- Keeps a motor's coils off the steel. One goes into each end of a 16 mm stack; both are the same. z = 0 is the stack's end.
- Stack: bore 42 mm; twelve teeth 6 mm wide; slots from 22.4 to 34.6 mm along the teeth, corners R0.5, mouths 2.6 mm that must stay open for the winding needle, which is 2.1 mm thick.
- Coils: 1.04 mm wire, eight turns side by side in the first layer, wound under tension.
- Wires from coil to coil pass outside the coils, up to 36.1 mm from the axis.
- Lacing tape, 2.5 × 0.4 mm, must pass under any finished coil head.
- The housing leaves 74.4 mm across. The rotor is 41 mm.
- Class B winding, 24 V, tested at 500 V.
- 40,000 a year.

Glass-filled V0 nylon stands the winding's heat and tension, and moulding makes all twelve slot liners and the end plate in one piece.

The liners are 0.8 mm thick with 0.1 mm of play in the slot. They are 7.8 mm long, so two insulators never meet before they seat. That leaves 0.4 mm of bare steel in the middle, where the wire stands off by the liner's thickness.

The plate is 1.2 mm thick and 73 mm across. Its edges over the teeth are rounded to 1 mm for the wire. Cheeks up to z = 5 leave 10.8 mm along each tooth for the first layer's 8.5 mm, and the coil links run behind the outer ones. Two rails, up to z = 3, carry each coil head, with a 3 mm tunnel between them for the tape. The cheeks are split in line with it. Draft is 0.5°, since more would take room from the wire. It narrows the slot mouths to 2.4 mm at the liners' ends, which still lets the 2.1 mm needle through.

The model, in build123d:

```python
"""Insulator. Lines half of each slot and covers one end of the teeth; z = 0 lies on the stack."""

import math
from build123d import *

TEETH = 12
TOOTH_PITCH = 360 / TEETH
BORE_D = 42
TOOTH_W, TIP_BACK, SLOT_BOTTOM, SLOT_MOUTH, SLOT_R = 6, 22.4, 34.6, 2.6, 0.5
CORE_DRAFT = 2.5
LINER_T, LINER_PLAY, LINER_L, MOULD_DRAFT = 0.8, 0.1, 7.8, 0.5
PLATE_T, PLATE_D, PLATE_BORE, CROWN_R = 1.2, 73, 42.6, 1
CHEEK_T, CHEEK_W, INNER_CHEEK, OUTER_CHEEK, CHEEK_H = 0.9, 9, 22.1, 33.8, 5
TUNNEL_W, RAIL_H, RAIL_R = 3, 3, 0.35  # two rails carry each coil head, and leave a tunnel under it for the lacing tape


def lean(height, angle):
    return height * math.tan(math.radians(angle))


def drafted(sketch, start, end, angle=CORE_DRAFT, radius=0):
    """A sketch drawn from one height to another, narrowing by the draft angle, with round edges at its end."""
    root = Plane((0, 0, start), z_dir=(0, 0, end - start))
    with BuildPart() as body:
        for face in sketch.faces():
            prism = Solid.extrude(face.moved(Pos(0, 0, start)), (0, 0, end - start))
            add(prism.draft(prism.faces().sort_by(Axis.Z)[1:-1], root, angle))
        if radius:
            fillet(body.edges().filter_by_position(Axis.Z, end - 0.01, end + 0.01), radius)
    return body.part


def slot_outline(inset=0, mouth=SLOT_MOUTH):
    """The slot that lies about +x, between two parallel-sided teeth, with its mouth into the bore."""
    half = TOOTH_PITCH / 2
    back, side, bottom = TIP_BACK + inset, TOOTH_W / 2 + inset, SLOT_BOTTOM - inset
    lip = lean(back, half) - mouth / 2 / math.cos(math.radians(half))
    flank = [Vector(u, t).rotate(Axis.Z, -half) for u, t in ((back, lip), (back, side), (bottom, side))]
    lower = [(BORE_D / 2 - 1.5, -mouth / 2), *((p.X, p.Y) for p in flank)]
    with BuildSketch() as slot:
        Polygon(*lower, (bottom / math.cos(math.radians(half)), 0), *((x, -y) for x, y in reversed(lower)), align=None)
        if not inset:
            fillet([v for v in slot.vertices() if v.X > BORE_D / 2 and abs(abs(v.Y) - mouth / 2) > 0.01], SLOT_R)
    return slot.sketch


def winding_room():
    """The drafted room inside one slot liner."""
    return drafted(slot_outline(LINER_PLAY + LINER_T), PLATE_T, -LINER_L, MOULD_DRAFT)


with BuildPart() as insulator:
    with BuildSketch():
        Circle(PLATE_D / 2)
        Circle(PLATE_BORE / 2, mode=Mode.SUBTRACT)
    extrude(amount=PLATE_T)
    with BuildSketch(mode=Mode.PRIVATE) as liner:
        add(slot_outline(LINER_PLAY, SLOT_MOUTH / 2))
        split(bisect_by=Plane.YZ.offset(BORE_D / 2))
        fillet([v for v in liner.vertices() if abs(v.Y) > SLOT_MOUTH / 2 or abs(v.Y) < 0.01], SLOT_R)
    with PolarLocations(0, TEETH, TOOTH_PITCH / 2):
        add(drafted(liner.sketch, 0, -LINER_L, MOULD_DRAFT))
        add(winding_room(), mode=Mode.SUBTRACT)
    fillet([e for e in insulator.edges().filter_by_position(Axis.Z, PLATE_T - 0.01, PLATE_T + 0.01).filter_by(GeomType.LINE) if e.length > TOOTH_W], CROWN_R)
    with BuildSketch(Plane.XY.offset(PLATE_T)):  # cheeks that keep each coil on its tooth, split at the tunnel
        for inside in (INNER_CHEEK, OUTER_CHEEK):
            with PolarLocations(inside + CHEEK_T / 2, TEETH):
                Rectangle(CHEEK_T, CHEEK_W)
                Rectangle(2 * CHEEK_T, TUNNEL_W, mode=Mode.SUBTRACT)
    extrude(amount=CHEEK_H - PLATE_T, taper=MOULD_DRAFT)
    with BuildSketch(mode=Mode.PRIVATE) as rails:
        with Locations([((INNER_CHEEK + OUTER_CHEEK + CHEEK_T) / 2, side * (TUNNEL_W + CHEEK_T) / 2) for side in (-1, 1)]):
            Rectangle(OUTER_CHEEK - INNER_CHEEK, CHEEK_T)
    with PolarLocations(0, TEETH):
        add(drafted(rails.sketch, PLATE_T, RAIL_H, MOULD_DRAFT, RAIL_R))

result = insulator.part
```
